Design the insulating body that carries one 24 kV lead through an earthed transformer cover, outdoors above and in hot oil below. We need 30,000 a year.

Heights are from the cover's top face.

- **Cover:** 4 to 8 mm thick, 78 mm hole; gasket squeezed to 3 mm on top.
- **Fixings:** four M10 studs on a 123 mm circle, 55 mm high; clamps press down from radius 44.5 mm outwards.
- **Bolt:** M12, entering from below through a clear bore of at least 33 mm. Head 28 mm; above it, two anti-turn ribs 18.5 mm across, 4 wide, 10 high. It clamps 35 mm of body with 5.4 kN.
- **Top seal:** rubber ring for a 90° cone, 34 mm mouth.
- **Room:** 350 mm above, 90 below, 175 wide.
- **Electrical:** 125 kV impulse, 384 mm creepage to the clamps, 220 mm air clearance.
- **Load:** 1,000 N sideways, 80 mm above the body's top.

Weather, hot oil and 125 kV point to glazed porcelain, turned leather-hard from an extruded blank and fired once. Fired sizes stray by 3%, and that sets the fits. The 73.5 mm spigot still enters the 78 mm hole when large, and touches before the 106 mm collar reaches a stud. The 35 mm bore stays above 33 mm when small.

Three sheds of 147 to 155 mm give about 458 mm of creepage, with drip beads to keep their undersides dry. Above the collar the 77 mm core sees 350 Nm, or about 8 MPa before the fillet's effect.

The bolt head bears on a shoulder 35 mm below the top. Two keyways, 22 mm across, take its ribs and stop after 12 mm, so the conical seat stays unbroken. Only the collar's underside is ground, with a 3 mm groove as run-out for the wheel. The side pull also levers the bolt in the 15 mm throat; samples must prove that.

The model, in build123d:

```python
"""Insulator. Z = 0 is the stem's lower end; the cover's top face is at Z = 76, under the 3 mm gasket."""

from math import asin, cos, degrees, radians, sin, tan
from build123d import *

HEIGHT = 381
CORE_FOOT_D, CORE_TOP_D = 77, 74
NECK_D, NECK_TAPER, NECK_FLARE_R, NECK_EDGE_R = 41, 8, 36, 3
SHED_DS, SHED_SLOPES = (155, 151, 147), (25, 25, 18)
SHED_Z, SHED_PITCH = 160, 87
TOP_SHED_Z = SHED_Z + (len(SHED_DS) - 1) * SHED_PITCH
RIM_R, ROOT_R, UNDER_R = 7.5, 15, 6
DRIP, DRIP_R = 2, 5  # each rim hangs below its underside as a drip bead
COLLAR_D, COLLAR_Z, COLLAR_H, COLLAR_SLOPE = 106, 79, 24, 15
COLLAR_EDGE_R, COLLAR_ROOT_R = 3, 5
RELIEF_R, RELIEF_LIP_R = 1.5, 0.5  # run-out for the wheel that grinds the gasket face
STEM_D = 68
SPIGOT_D, SPIGOT_EDGE_R = 73.5, 3  # 74 over the glaze
RIBS, RIB_PITCH, RIB_R, GROOVE_R = 5, 13, 5, 2.5
SEAT_D, SEAT_ANGLE, THROAT_D = 34, 90, 15
SEAT_LIP_R, SEAT_BLEND_R = 1.5, 3
BORE_D = 35  # stays over the required 33 when fired 3% small
THROAT_L = 35  # down to the shoulder that the bolt's head bears on
BORE_EDGE_R = 1.5  # at the shoulder and where the lead enters
SHOULDER_Z = HEIGHT - THROAT_L
KEYWAY_SPAN, KEYWAY_W = 22, 6  # for the two ribs that stop the bolt turning
KEYWAY_L = 12  # blind, up from the shoulder: clears the 10 high ribs and leaves the seat whole
LEAD_IN_R, KEYWAY_EDGE_R = 1.5, 2  # where the bolt and its ribs enter


def corner(sketch, r, z):
    """The corner of a half section that lies nearest to radius r and height z."""
    return sketch.vertices().sort_by_distance((r, z))[0]


with BuildPart() as insulator:
    with BuildSketch(Plane.XZ) as half:
        # Core and neck
        neck_foot = NECK_D / 2 + (HEIGHT - TOP_SHED_Z) * tan(radians(NECK_TAPER))
        Polygon((0, COLLAR_Z), (CORE_FOOT_D / 2, COLLAR_Z), (CORE_TOP_D / 2, TOP_SHED_Z),
                (neck_foot, TOP_SHED_Z), (NECK_D / 2, HEIGHT), (0, HEIGHT), align=None)
        fillet(corner(half, NECK_D / 2, HEIGHT), NECK_EDGE_R)

        # Sheds: a round rim, a flat underside and a cone that is tangent to the rim
        for i, d in enumerate(SHED_DS):
            r, z, slope = d / 2 - RIM_R, SHED_Z + i * SHED_PITCH, radians(SHED_SLOPES[i])
            under, apex = z - RIM_R + DRIP, z + RIM_R / cos(slope) + r * tan(slope)
            with Locations((r, z)):
                Circle(RIM_R)
            Polygon((0, under), (r, under), (r + RIM_R * sin(slope), z + RIM_R * cos(slope)), (0, apex), align=None)
            fillet(corner(half, r - RIM_R, under), DRIP_R)
            fillet(corner(half, CORE_TOP_D / 2, under), UNDER_R)
            root = corner(half, neck_foot, apex - neck_foot * tan(slope))
            fillet(root, NECK_FLARE_R if z == TOP_SHED_Z else ROOT_R)

        # Collar: a sloping shoulder for the clamps above, the gasket face below
        r, z = COLLAR_D / 2, COLLAR_Z + COLLAR_H
        Polygon((0, COLLAR_Z), (r, COLLAR_Z), (r, z), (0, z + r * tan(radians(COLLAR_SLOPE))), align=None)
        fillet([corner(half, r, z), corner(half, r, COLLAR_Z)], COLLAR_EDGE_R)
        fillet(corner(half, CORE_FOOT_D / 2, z), COLLAR_ROOT_R)
        with Locations((SPIGOT_D / 2 + RELIEF_R, COLLAR_Z)):
            Circle(RELIEF_R, mode=Mode.SUBTRACT)
        fillet(corner(half, SPIGOT_D / 2 + 2 * RELIEF_R, COLLAR_Z), RELIEF_LIP_R)
    revolve(axis=Axis.Z)

    # Stem: round ribs and grooves; the last flank runs out to the spigot
    flank = degrees(asin(RIB_PITCH / 2 / (RIB_R + GROOVE_R)))
    foot = (STEM_D / 2 - RIB_R, 0)
    with BuildSketch(Plane.XZ) as stem:
        with BuildLine():
            arc = Line((0, 0), foot)
            for i in range(RIBS):
                arc = JernArc(arc @ 1, arc % 1, RIB_R, 2 * flank if i else 90 + flank)
                arc = JernArc(arc @ 1, arc % 1, GROOVE_R, -2 * flank)
            cone = PolarLine(arc @ 1, SPIGOT_D / 2 - (arc @ 1).X, 90 - flank, length_mode=LengthMode.HORIZONTAL)
            Polyline(cone @ 1, (SPIGOT_D / 2, COLLAR_Z), (0, COLLAR_Z), (0, 0))
        make_face()
        fillet(corner(stem, SPIGOT_D / 2, (cone @ 1).Y), SPIGOT_EDGE_R)
    revolve(axis=Axis.Z)

    # Bore, up to the shoulder
    with BuildSketch():
        Circle(BORE_D / 2)
    extrude(amount=SHOULDER_Z, mode=Mode.SUBTRACT)
    fillet(insulator.edges(Select.LAST).filter_by(GeomType.CIRCLE), BORE_EDGE_R)

    # Gasket seat: an unbroken funnel that blends into the throat
    with Locations((0, 0, HEIGHT)):
        CounterSinkHole(THROAT_D / 2, SEAT_D / 2, counter_sink_angle=SEAT_ANGLE)
    *_, blend, lip = insulator.edges(Select.LAST).filter_by(GeomType.CIRCLE).sort_by(Axis.Z)
    fillet(blend, SEAT_BLEND_R)
    fillet(lip, SEAT_LIP_R)

    # Keyways: two half-round flutes with ball ends, their edges rounded
    with BuildPart(mode=Mode.PRIVATE) as flute:
        Cylinder(KEYWAY_W / 2, KEYWAY_L, rotation=(0, 0, 180), align=(Align.CENTER, Align.CENTER, Align.MIN))
        fillet(flute.edges().sort_by(Axis.Z)[-1], KEYWAY_W / 2)
    with Locations((0, 0, SHOULDER_Z)), PolarLocations((KEYWAY_SPAN - KEYWAY_W) / 2, 2):
        add(flute.part, mode=Mode.SUBTRACT)
    throat = insulator.faces().sort_by_distance((0, 0, SHOULDER_Z + KEYWAY_L + 1))[0]
    fillet(throat.edges().filter_by_position(Axis.Z, SHOULDER_Z + 1, SHOULDER_Z + KEYWAY_L + 1), KEYWAY_EDGE_R)

    # Lead-in, all round the mouth of throat and keyways
    shoulder = insulator.faces().filter_by(Plane.XY).sort_by_distance((0, 0, SHOULDER_Z))[0]
    fillet(shoulder.inner_wires()[0].edges(), LEAD_IN_R)

result = insulator.part
```
